This part holds the element of a cabinet heater for explosive gas, sheds its heat and contains an ignition. Datum: cable entry axis at the lower end; y towards the rail, z up; mm.
- Gland: male M16 × 1.5, 15 long; shoulder 23 across flats at z 0, over a 17 × 1.5 O-ring.
- Element: 7.96 diameter, y -3.1, z 51 to 101.
- Wiring joints: within 14.4 diameter, z 18 to 50. Earth screw M3 × 8, upward, y 3.7, seat z 50.
- Rail clip: 36 wide, back on y 28; four M4 × 8 screws, x ±12.5, z 44 and 66.
- Bonding clamp: M4 × 10, upward, x 11.5, y 22.5; its tab hooks behind y 28.
- Wall flanges: held by T-ribs on both sides, y ±21.5, out to x ±24; heads 4 wide, 1.4 thick, on 2 mm necks.
- 20 bar inside. Skin below 200 °C with 60 W in 75 °C air.
- Room: x ±27, y -53 to 48, z to 125. At most 0.6 kg.
- 6,000 a year.

Skin temperature and pressure rule this part. I extrude it in 6063-T6, which conducts well and gives long air channels without machining, anodise the bar, then saw it to 110 mm. Anodising insulates, so the earth seats and all threads are cut after it and stay bare.

A solid 25 mm boss holds the pressure. Round the M16 thread 4.5 mm of wall remains, so 20 bar gives 2 × 16/(2 × 4.5) = 3.6 MPa. The element's bore is blind, with 8.4 mm of metal above it, so the gland is the only joint to make flameproof. The 14.5 mm chamber clears the wiring and can be bored through the thread's core.

Eight webs, 3.5 mm thick, lead heat to 3 mm walls, with an open channel between each pair. I estimate 0.65 W/K, hence 75 + 60/0.65 = 167 °C, to be tested. About 0.25 W/K of that is radiation gained by anodising; a bare body would reach some 75 + 60/0.4 = 225 °C, so the finish can't be left out.

The clip sits in a rear groove 37.5 mm wide. Two solid columns in the section, 10 × 12 mm, give its screws and the bonding screw full threads. Voids are rounded to 1.5 mm for the die.

The part in CadQuery (millimetres):

```python
"""Body."""

from math import degrees, sqrt
import cadquery as cq

BODY_H, BODY_W, FRONT_R, BACK_Y = 110, 43.5, 40, 40
CORNER_R = 2
EDGE_R = 0.5
RIB_R, RIB_PITCH, FRONT_RIBS = 0.35, 2.5, 17
SIDE_RIBS = range(-11, 16)  # in pitches from the boss
TEE_Y, TEE_H, TEE_W, TEE_HEAD, TEE_NECK = 21.5, 2.25, 4, 1.4, 2  # side ribs that take wall flanges
WALL, GROOVE_Y = 3, 28  # walls, and the floor of the clip's groove
BOSS_D, VOID_R = 25, 1.5  # solid, so that the top needs no plug
WEB, WEB_ANGLES = 3.5, (0, 55, 90, 125)  # webs between eight air channels
SCREW_BOSS_W, SCREW_BOSS_L, SCREW_X, SCREW_BOSS_Y = 10, 12, 12.5, 22  # one boss behind each pair of the clip's screws
ENTRY_D, PITCH = 16, 1.5  # M16 x 1.5 to EN 60423, flameproof
RUN_OUT = 1.5 * PITCH  # of the tap past the gland's tip
CHAMBER_D, CHAMBER_L = 14.5, 50  # room for the splices, at the entry's core size
BORE_D, BORE_Y, BORE_END = 8, -3.1, 101  # blind, reamed H7; off centre, to leave a floor for the inner earth screw
PILOT_D, PILOT_END = BORE_D - 0.2, BORE_END + 0.6  # drilled ahead of the reamer
RECESS_D = 20
ORING_RECESS = 1.15
M3, M3_DRILL, M3_TAPPED, M3_DRILLED = 3, 2.5, 7, 8.5
M4 = 4
M4_DRILL = 3.3
M4_TAPPED = 8.6
M4_DRILLED = 10
CLIP_Z, SCREW_Z = BODY_H / 2, 11
CLIP_SCREWS = [(x, z) for x in (-SCREW_X, SCREW_X) for z in (-SCREW_Z, SCREW_Z)]
LUG_Y = 3.7
EARTH_X, EARTH_Y = 11.5, 22.5
ENTRY_L = 15


def air_channels():
    voids = (
        cq.Workplane()
        .circle(FRONT_R - WALL)
        .extrude(BODY_H)
        .intersect(
            cq.Workplane()
            .center(0, GROOVE_Y - WALL - FRONT_R)
            .rect(BODY_W - 2 * WALL, 2 * FRONT_R)
            .extrude(BODY_H)
        )
        .cut(cq.Workplane().circle(BOSS_D / 2).extrude(BODY_H))
    )
    for angle in WEB_ANGLES:
        web = cq.Workplane().transformed(rotate=(0, 0, angle)).rect(2 * FRONT_R, WEB).extrude(BODY_H)
        voids = voids.cut(web)
    screw_bosses = (
        cq.Workplane()
        .pushPoints([(-SCREW_X, SCREW_BOSS_Y), (SCREW_X, SCREW_BOSS_Y)])
        .rect(SCREW_BOSS_W, SCREW_BOSS_L)
        .extrude(BODY_H)
        .edges("|Z")
        .fillet(VOID_R)
    )
    voids = voids.cut(screw_bosses)
    rounded = [
        outline
        for void in voids.faces(">Z").wires().vals()
        for core in void.offset2D(-VOID_R)
        for outline in core.offset2D(VOID_R)
    ]
    return cq.Workplane().newObject(rounded).toPending().extrude(-BODY_H)


def profile():
    side, groove = BODY_W / 2, BODY_W / 2 - WALL
    corner_y = -sqrt(FRONT_R**2 - side**2)
    shell = (
        cq.Workplane()
        .moveTo(-side, corner_y)
        .threePointArc((0, -FRONT_R), (side, corner_y))
        .lineTo(side, BACK_Y)
        .lineTo(groove, BACK_Y)
        .lineTo(groove, GROOVE_Y)
        .lineTo(-groove, GROOVE_Y)
        .lineTo(-groove, BACK_Y)
        .lineTo(-side, BACK_Y)
        .close()
        .extrude(BODY_H)
    )
    shell = shell.edges("|Z").edges("<Y").fillet(CORNER_R)
    shell = shell.edges("|Z").filter(lambda e: e.Center().y > SCREW_BOSS_Y).fillet(EDGE_R)

    step = degrees(RIB_PITCH / FRONT_R)
    span = step * (FRONT_RIBS - 1)
    front_ribs = (
        cq.Workplane()
        .polarArray(FRONT_R, -90 - span / 2, span, FRONT_RIBS)
        .circle(RIB_R)
        .extrude(BODY_H)
    )
    rib_ys = [n * RIB_PITCH for n in SIDE_RIBS if abs(abs(n) * RIB_PITCH - TEE_Y) > TEE_W / 2]
    side_ribs = (
        cq.Workplane()
        .pushPoints([(x, y) for x in (-side, side) for y in rib_ys])
        .circle(RIB_R)
        .extrude(BODY_H)
    )
    neck_x = side + TEE_H / 2
    necks = cq.Workplane().rarray(2 * neck_x, 2 * TEE_Y, 2, 2).rect(TEE_H, TEE_NECK).extrude(BODY_H)
    head_x = side + TEE_H - TEE_HEAD / 2
    heads = (
        cq.Workplane()
        .rarray(2 * head_x, 2 * TEE_Y, 2, 2)
        .rect(TEE_HEAD, TEE_W)
        .extrude(BODY_H)
        .edges("|Z")
        .fillet(EDGE_R)
    )
    return shell.union(front_ribs).union(side_ribs).union(necks).union(heads).cut(air_channels())


def bore(diameter, depth, origin=(0, 0, 0)):
    return cq.Workplane(origin=origin).circle(diameter / 2).extrude(depth)


def clip_holes(diameter, depth):
    return (
        cq.Workplane("XZ", origin=(0, GROOVE_Y, CLIP_Z))
        .pushPoints(CLIP_SCREWS)
        .circle(diameter / 2)
        .extrude(depth)
    )


body = (
    profile()
    .cut(bore(CHAMBER_D, CHAMBER_L))
    .cut(bore(ENTRY_D, ENTRY_L + RUN_OUT))
    .cut(bore(RECESS_D, ORING_RECESS))
    .cut(bore(PILOT_D, PILOT_END, (0, BORE_Y, 0)))
    .cut(bore(BORE_D, BORE_END, (0, BORE_Y, 0)))
    # inner earth screw
    .cut(bore(M3_DRILL, M3_DRILLED, (0, LUG_Y, CHAMBER_L)))
    .cut(bore(M3, M3_TAPPED, (0, LUG_Y, CHAMBER_L)))
    # earth terminal and clip screws
    .cut(bore(M4_DRILL, M4_DRILLED, (EARTH_X, EARTH_Y, 0)))
    .cut(bore(M4, M4_TAPPED, (EARTH_X, EARTH_Y, 0)))
    .cut(clip_holes(M4_DRILL, M4_DRILLED))
    .cut(clip_holes(M4, M4_TAPPED))
)

result = body
```
